Two of these discs share 1,323 Nm of crash torque in a robot reducer, each orbiting by 1 mm, in opposite phase, inside 57 rollers of 5 mm on a 145 mm circle, and turning one roller pitch for each turn of the cranks in it. With the disc's axis as datum, crank rollers with an outside of 32 mm run at 49.5 mm radius, at 0 and 180°, with up to 13 kN each; six posts that turn along with the disc pass through, out to 62.5 mm radius, from 36 mm and ±14° wide at 90 and 270°, and from 42 mm and ±11° wide at 45, 135, 225 and 315°. A 40 mm tube runs through the middle, the pair has 18 mm of height in grease, flank play may be no more than 0.002 mm, and 8,000 discs are needed a year.

Crank rollers run directly in the bores and the lobes press on hard rollers, so the disc is 100Cr6 at 60 HRC. It is forged, turned and milled; after hardening, the faces and crank bores are ground, and the lobes are jig-ground from those bores.

There are 56 lobes, one fewer than the rollers. They are relieved by 0.03 mm at tips and roots, where they carry little, and by only 0.002 mm on the flanks. The lobes stand a quarter pitch off the crank line, so the same disc turned upside down serves the opposite throw; a 3 mm hole shows which way up it lies.

Each post gets its own window, 1.5 mm larger all round, which leaves 0.5 mm beyond the orbit. The webs between windows support the rim. That rim is only about 3.5 mm thick outside the crank bores, the weakest place. At 8.85 mm wide, two discs fit the 18 mm with 0.3 mm to spare.

CAD program (FreeCAD, mm):

```python
"""Cycloid disc."""

import math
import FreeCAD as App
import Part
from FreeCAD import Vector

PINS = 57
LOBES = PINS - 1
PIN_CIRCLE = 145
THROW = 1
CRANK_RADIUS = 49.5
LOBE_PHASE = 90 / LOBES  # a quarter pitch from the crank line to a root, so that the second disc is the first one upside down
SMALL_EDGE = 0.3
GROOVE_D = 5  # of the grooves in the housing round the disc, in which the 57 rollers lie
PIN_D = GROOVE_D - 0.004  # bought needle rollers, stocked in grades of 0.002 and picked for each set of discs
SCREW_STEP = 45
SCREW_ANGLES = [side + k * SCREW_STEP for side in (90, 270) for k in (-1, 0, 1)]
POST_OUTER = 62.5
POST_CORNER = 5
MIDDLE_POST = (36, 14)  # inner radius and half angle
SIDE_POST = (42, 11)  # inner radius and half angle
POSTS = [(a, *(MIDDLE_POST if a % 90 == 0 else SIDE_POST)) for a in SCREW_ANGLES]
CRANK_SPOTS = [Vector(CRANK_RADIUS, 0, 0), Vector(-CRANK_RADIUS, 0, 0)]
DISC_W = 8.85
DISC_BORE = 51
WINDOW_GAP = THROW + 0.5
TIP_RELIEF = 0.03
FLANK_GAP = 0.002
CIRCLE_RELIEF = (TIP_RELIEF - FLANK_GAP) / (1 - math.sqrt(1 - (2 * THROW * PINS / PIN_CIRCLE) ** 2))
TIMING_HOLE = (3, 34, 45)  # diameter, radius, angle; in a right pair of discs the holes lie a quarter turn apart
ROLLER_OD = 32  # the rollers are graded to a fit of 0 to 0.002 tight


def polar(radius, angle):
    return Vector(radius * math.cos(math.radians(angle)), radius * math.sin(math.radians(angle)), 0)


TIMING_SPOT = polar(*TIMING_HOLE[1:])


def post_outline(inner, half_angle, gap=0):
    """A carrier post about +x, or with a gap the window that orbits round it."""
    inner_centre = inner + POST_CORNER
    outer_centre = POST_OUTER - POST_CORNER
    inner_angle = half_angle - math.degrees(math.asin(POST_CORNER / inner_centre))
    outer_angle = half_angle - math.degrees(math.asin(POST_CORNER / outer_centre))
    corners = []  # three points on each corner's arc, counterclockwise from the outer corner at +y
    for centre, start, end in (
        (polar(outer_centre, outer_angle), outer_angle, 90 + half_angle),
        (polar(inner_centre, inner_angle), 90 + half_angle, 180 + inner_angle),
        (polar(inner_centre, -inner_angle), 180 - inner_angle, 270 - half_angle),
        (polar(outer_centre, -outer_angle), 270 - half_angle, 360 - outer_angle),
    ):
        corners.append([centre + polar(POST_CORNER + gap, a) for a in (start, (start + end) / 2, end)])
    a, b, c, d = corners
    curves = [
        Part.Arc(*a),
        Part.LineSegment(a[2], b[0]),
        Part.Arc(*b),
        Part.Arc(b[2], Vector(inner - gap, 0, 0), c[0]),
        Part.Arc(*c),
        Part.LineSegment(c[2], d[0]),
        Part.Arc(*d),
        Part.Arc(d[2], Vector(POST_OUTER + gap, 0, 0), a[0]),
    ]
    return Part.Face(Part.Wire([curve.toShape() for curve in curves]))


def lobe_point(share, inset=0):
    """The disc's outline, share lobes on from the root at LOBE_PHASE: a shortened epicycloid, offset by the pin's radius."""
    t = 2 * math.pi * share / LOBES
    circle = PIN_CIRCLE / 2 - CIRCLE_RELIEF
    pin = PIN_D / 2 - CIRCLE_RELIEF + TIP_RELIEF + inset
    path = Vector(circle * math.cos(t) - THROW * math.cos(PINS * t), circle * math.sin(t) - THROW * math.sin(PINS * t), 0)
    outward = Vector(circle * math.cos(t) - THROW * PINS * math.cos(PINS * t), circle * math.sin(t) - THROW * PINS * math.sin(PINS * t), 0)
    outward.normalize()
    return App.Rotation(Vector(0, 0, 1), LOBE_PHASE).multVec(path - outward * pin)


LOBE_SHARES = [math.copysign(abs(k / 12) ** 2.2, k) / 2 for k in range(-12, 13)]  # tip to tip, closer together in the root


def countersunk_hole(diameter):
    """The cutter for a hole through the disc with a small chamfer at both ends."""
    r = diameter / 2
    profile = Part.makePolygon([
        Vector(0, 0, 0),
        Vector(r + SMALL_EDGE, 0, 0),
        Vector(r, 0, SMALL_EDGE),
        Vector(r, 0, DISC_W - SMALL_EDGE),
        Vector(r + SMALL_EDGE, 0, DISC_W),
        Vector(0, 0, DISC_W),
        Vector(0, 0, 0),
    ])
    return Part.Face(profile).revolve(Vector(0, 0, 0), Vector(0, 0, 1), 360)


# After hardening the crank bores are ground, and from them the lobes, to 0.003: both discs of a unit together, on an outside firm's jig grinder
sections = []
for z, inset in ((0, SMALL_EDGE), (SMALL_EDGE, 0), (DISC_W - SMALL_EDGE, 0), (DISC_W, SMALL_EDGE)):
    edges = []
    for lobe in range(LOBES):
        spline = Part.BSplineCurve()
        spline.interpolate([lobe_point(lobe + share, inset) + Vector(0, 0, z) for share in LOBE_SHARES])
        edges.append(spline.toShape())
    sections.append(Part.Wire(edges))
disc = Part.makeLoft(sections, True, True)

for angle, inner, half_angle in POSTS:
    window = post_outline(inner, half_angle, WINDOW_GAP).extrude(Vector(0, 0, DISC_W))
    disc = disc.cut(window.rotated(Vector(0, 0, 0), Vector(0, 0, 1), angle))
disc = disc.cut(Part.makeCylinder(TIMING_HOLE[0] / 2, DISC_W, TIMING_SPOT))

disc = disc.cut(countersunk_hole(DISC_BORE))
for spot in CRANK_SPOTS:
    disc = disc.cut(countersunk_hole(ROLLER_OD).translated(spot))

result = disc
Part.show(result)
```
